Needed: the winding that pulls a plunger when a breaker's pole sees a short circuit. It carries the full load current of 63 A all the time. Sizes are from the winding's axis.

- Magnetomotive force: at least 1,200 ampere-turns at 450 A.
- Inside: a plastic bobbin, 8 mm outside diameter.
- Around it: a steel yoke with 14.7 mm between its legs along the axis, and its bridge 7.85 mm in front of the axis.
- Ends: both are welded to flat copper faces that lie 7.35 mm behind the axis. The two weld lines run crosswise, 10.5 mm apart along the axis. One face is 8 mm wide, centred on the axis; the other extends at least 8 mm to the far side.
- Heat: no more than 1.5 W at 63 A.
- Turns must not short together.
- Yearly quantity: 300,000.

Two turns would give only 900 ampere-turns at 450 A; three give 1,350. Three turns in 14.7 mm allow thick wire: 3.2 mm at a pitch of 3.5 mm makes a coil 13.7 mm long, with 0.3 mm between turns for the enamel. Each straight end passes the next turn more closely, at 0.1 mm, because that turn slants toward it. That is right at the weld, whose heat burns the enamel off all round the end and can char the next turn's too. As drawn, the coil therefore misses the need that turns must not short together. Its turns must lie square to the axis across the back and take their 3.5 mm step across the front half. The ends then also keep 0.3 mm from the next turn, enough in air without enamel, and the weld faces, wire and length stay as they are.

The mean radius of 5.75 mm leaves 0.15 mm around the bobbin and 0.5 mm to the yoke's bridge. It also puts the back of the wire exactly on the two weld faces, 7.35 mm behind the axis. The ends therefore leave as straight tangents, 5 and 6 mm long, in opposite directions, with no further bends.

The wire is about 120 mm long and 8 mm² in section, so its resistance is 0.26 mΩ and the loss 63² × 0.00026 = 1 W cold. It is wound on a mandrel from enamelled copper.

CAD program (CadQuery, mm):

```python
"""Coil. The winding's axis is Z, and its back, with the weld faces, is toward +X."""

import cadquery as cq

COIL_R = 5.75
COIL_WIRE = 3.2
COIL_PITCH = 3.5
COIL_TURNS = 3
COIL_LEADS = (5, 6)
radius = COIL_R
wire = COIL_WIRE
pitch = COIL_PITCH
turns = COIL_TURNS
legs = COIL_LEADS

helix = cq.Wire.makeHelix(pitch, turns * pitch, radius, lefthand=True)
first = cq.Edge.makeLine(cq.Vector(radius, legs[0], 0), cq.Vector(radius, 0, 0))
last = cq.Edge.makeLine(
    cq.Vector(radius, 0, turns * pitch), cq.Vector(radius, -legs[1], turns * pitch)
)
path = cq.Workplane(obj=cq.Wire.assembleEdges([first, *helix.Edges(), last]))

result = (
    cq.Workplane("XZ", origin=(radius, legs[0], 0))
    .circle(wire / 2)
    .sweep(path, transition="transformed")
)
```
